Design the upper closure of a cornet valve. Three go on each instrument, so 1,800 a year.

It fits a valve housing with an M20 x 0.5 male thread, 5 mm long, cut 0.1 mm under size. The housing's rim is the datum; it is flat from 18 to 19.2 mm diameter. Neighbouring valves stand 26 mm away.

A 6 mm rod moves 16 mm up and down through the middle. On the way up, a 12 mm felt on the rod must stop level with the rim. On the way down, a 12 mm felt under the finger button must stop when its lower face is 4 mm above the rim. A finger may hold it there with 40 N.

Air trapped above the piston has to escape. Players unscrew this by hand to oil the valve, with damp fingers.

Both stops of the valve are faces of this cap, so it seats hard on the housing's rim and is turned from C360 bar. The underside is level with the rim and stops the lower felt. A central boss rises to 4 mm and stops the upper one.

The hole is 7.2 mm. That leaves 0.6 mm round the rod, an opening of 12 mm² for the trapped air, and the rod never rubs.

The boss has a flat land from 7.2 to 9.2 mm diameter. At 40 N the felt there carries 40 / 26 = 1.5 MPa and will give a little, which I accept for a quiet stop.

The skirt is 5 mm deep, with 3.8 mm of thread below a relief, over seven pitches. At 22.5 mm outside, the cap leaves 3.5 mm to its neighbour. A bead runs round the skirt, and the cap is nickel-plated. The bead lies the way the cap turns, so by itself it would leave damp fingers only smooth plating to turn the cap by, and they could slip. A straight knurl therefore crosses the bead and the 22.5 mm band above it: 118 grooves, cut 0.2 mm deep at 0.6 mm pitch. The bead and the band stand 0.25 mm proud of the skirt, so the grooves don't thin its wall.

The part in FreeCAD (millimetres):

```python
"""Top cap."""

import math

import FreeCAD as App
import Part
from FreeCAD import Vector

BEAD_H, BEAD_W = 0.25, 1.4
CASING_D = 20
CAP_R, SKIRT, BOSS_H, RELIEF = 11.25, 5, 4, 1.2
KNURL_H, KNURL_N, OVER = 0.2, 118, 0.05  # 0.6 mm pitch; the cutters' centres lie OVER beyond the cap's outside

AXIS = Vector(0, 0, 1)


def lines(*points):
    """Edges through the (r, z) points."""
    return Part.makePolygon([Vector(r, 0, z) for r, z in points]).Edges


def arc(start, end, radius):
    """Minor arc between two (r, z) points, bulging to the right of the way from start to end."""
    a, b = Vector(start[0], 0, start[1]), Vector(end[0], 0, end[1])
    chord = b - a
    sag = radius - math.sqrt(radius**2 - (chord.Length / 2) ** 2)
    right = Vector(chord.z, 0, -chord.x).normalize()
    return Part.Arc(a, (a + b) * 0.5 + right * sag, b).toShape()


# Straight knurl: 90-degree grooves across the bead and the band above it
half = KNURL_H + OVER
centre = CAP_R + OVER
square = Part.makePolygon([
    Vector(centre - half, 0, -SKIRT),
    Vector(centre, -half, -SKIRT),
    Vector(centre + half, 0, -SKIRT),
    Vector(centre, half, -SKIRT),
    Vector(centre - half, 0, -SKIRT),
])
cutter = Part.Face(square).extrude(Vector(0, 0, SKIRT + BOSS_H))
knurl = [cutter.rotated(Vector(), AXIS, (i + 0.5) * 360 / KNURL_N) for i in range(KNURL_N)]

bead_bottom = (CAP_R - BEAD_H, 0.2 - SKIRT)
bead_top = (CAP_R - BEAD_H, 0.2 - SKIRT + BEAD_W)
edges = (
    lines((CAP_R - 0.4, -SKIRT), bead_bottom)
    + [arc(bead_bottom, bead_top, 1.1)]
    + lines(bead_top, (CAP_R - BEAD_H, -0.8), (CAP_R, -0.5), (CAP_R, 1.2))
    + [arc((CAP_R, 1.2), (10.6, 1.7), 0.8)]
    + lines((10.6, 1.7), (5.8, 2.8))
    + [arc((5.8, 2.8), (4.6, BOSS_H), 1.2)]
    + lines(
        (4.6, BOSS_H),
        (3.6, BOSS_H),
        (3.6, 0),
        (CASING_D / 2 + 0.1, 0),
        (CASING_D / 2 + 0.1, -RELIEF),
        (CASING_D / 2, -RELIEF),
        (CASING_D / 2, -SKIRT),
        (CAP_R - 0.4, -SKIRT),
    )
)

# Turned by 2 degrees, the seam of the revolution falls in a groove and splits no land
profile = Part.Face(Part.Wire(edges)).rotated(Vector(), AXIS, 2)
top_cap = profile.revolve(Vector(), AXIS, 360).cut(knurl)

result = top_cap
Part.show(result)
```
